This part closes the rear of a robot's waist drive and holds the gland for the leads that run down through its hollow shaft. Heights count outward from the face it sits on.

- Seat: face of 120 mm diameter, with a spigot 90.9 mm in diameter and 7 mm high.
- Screws: eight M2.5 on a 114 mm circle, the first 22.5° from the line through the sockets.
- Inside: a 90 mm circuit board with its outer face at 8.6 mm. A turning encoder target, 34 mm in diameter, ends at 13 mm.
- Two sockets, 8.2 × 21 mm, stand 38.5 mm either side of the axis and reach 20.6 mm.
- Cable gland on the axis: M25 × 1.5 thread, 9 mm long, nut 30 mm across flats and 5 mm thick. It must stay 3 mm off the target.
- Load: the pull of three leads. Indoor use.
- 20 a year.

The gland decides the shape. On a flat back 16 mm from the seat, its 9 mm thread would end at 7 mm, right through the encoder target. A hollow boss 9 mm high moves the thread's end out to 16 mm, 3 mm clear of the target. The boss is 42 mm outside and 38 mm inside, so the nut, 34.6 mm over its corners, fits within it.

All of this is round, so the cover is turned from 6061 as a cup. Its 91 mm bore centres on the spigot. The side wall is 2.5 mm and the back 1.5 mm, enough for a cover that carries only lead pull. Outside, the cup steps down to 96 mm, which leaves a 2.5 mm flange with room for the screw heads.

Two windows, 8.8 × 25 mm, are milled through the back for the sockets. They leave 0.3 mm on each long side, so the cover backs a socket up when its lead is pulled sideways.

CAD program (CadQuery, mm):

```python
"""Waist cover. z = 0 is the drive's output face; the cover's seat is at z = -61, and heights from the seat run toward -z."""

import math
import cadquery as cq

LEAD_IN = 0.4
BOARD_T, COVER_WALL = 1.6, 1.5
LARGE_CAP_D = 96
LARGE_COVER_FLANGE = 2.5
GLAND_BOSS, GLAND_THREAD = (42, 9), (25, 1.5, 9)  # on a cover's back: diameter and height; the gland's M25 x 1.5 and its length
SOCKET_PLAY = 0.3

d = 120  # housing
board_d = 90
room = 5.9  # over the board
count, screw_circle = 8, 114
thick, wide = 8.2, 21  # the socket

# Levels along the axis.
seat = -61
board = -68
floor = board - BOARD_T - room
back = floor - COVER_WALL
flange = seat - LARGE_COVER_FLANGE

bore = board_d + 1
boss, rise = GLAND_BOSS
hole = GLAND_THREAD[0] + 0.3
socket_at = board_d / 2 - 6.5  # of its pins

# The half section, with its chamfers
cover = (
    cq.Workplane("XZ")
    .polyline([
        (LARGE_CAP_D / 2 - 1, back),
        (LARGE_CAP_D / 2, back + 1),
        (LARGE_CAP_D / 2, flange),
        (d / 2 - 0.5, flange),
        (d / 2, flange + 0.5),
        (d / 2, seat - 0.3),
        (d / 2 - 0.3, seat),
        (bore / 2 + LEAD_IN, seat),
        (bore / 2, seat - LEAD_IN),
        (bore / 2, floor),
        (boss / 2 - 2, floor),
        (boss / 2 - 2, floor - rise),
        (hole / 2, floor - rise),
        (hole / 2, back - rise),
        (boss / 2 - 1, back - rise),
        (boss / 2, back - rise + 1),
        (boss / 2, back),
    ])
    .close()
    .revolve(360, (0, 0, 0), (0, 1, 0))
)

# Clearance holes for the cover screws, and the 2.4 mm holes between them
screw_holes = (
    cq.Workplane("XY", origin=(0, 0, flange))
    .polarArray(screw_circle / 2, 180 / count, 360, count)
    .circle(2.9 / 2)
    .extrude(LARGE_COVER_FLANGE)
)
flange_holes = (
    cq.Workplane("XY", origin=(0, 0, flange))
    .polarArray(screw_circle / 2, 0, 360, count)
    .circle(2.4 / 2)
    .extrude(LARGE_COVER_FLANGE)
)

# Shallow recesses in the back, clear of the sockets
r = (board_d - 3) / 2
angles = [math.radians(a) for a in (45, 75, 105, 135, 225, 255, 285, 315)]
recesses = (
    cq.Workplane("XY", origin=(0, 0, back))
    .pushPoints([(r * math.cos(a), r * math.sin(a)) for a in angles])
    .circle(3.4 / 2)
    .extrude(0.8)
)

# Windows for the two sockets
corner = 2.5
windows = (
    cq.Workplane("XY", origin=(0, 0, back))
    .pushPoints([(-socket_at, 0), (socket_at, 0)])
    .rect(thick + 2 * SOCKET_PLAY, wide + 4)
    .extrude(COVER_WALL)
    .edges("|Z")
    .fillet(corner)
)

result = cover.cut(screw_holes).cut(flange_holes).cut(recesses).cut(windows)
```
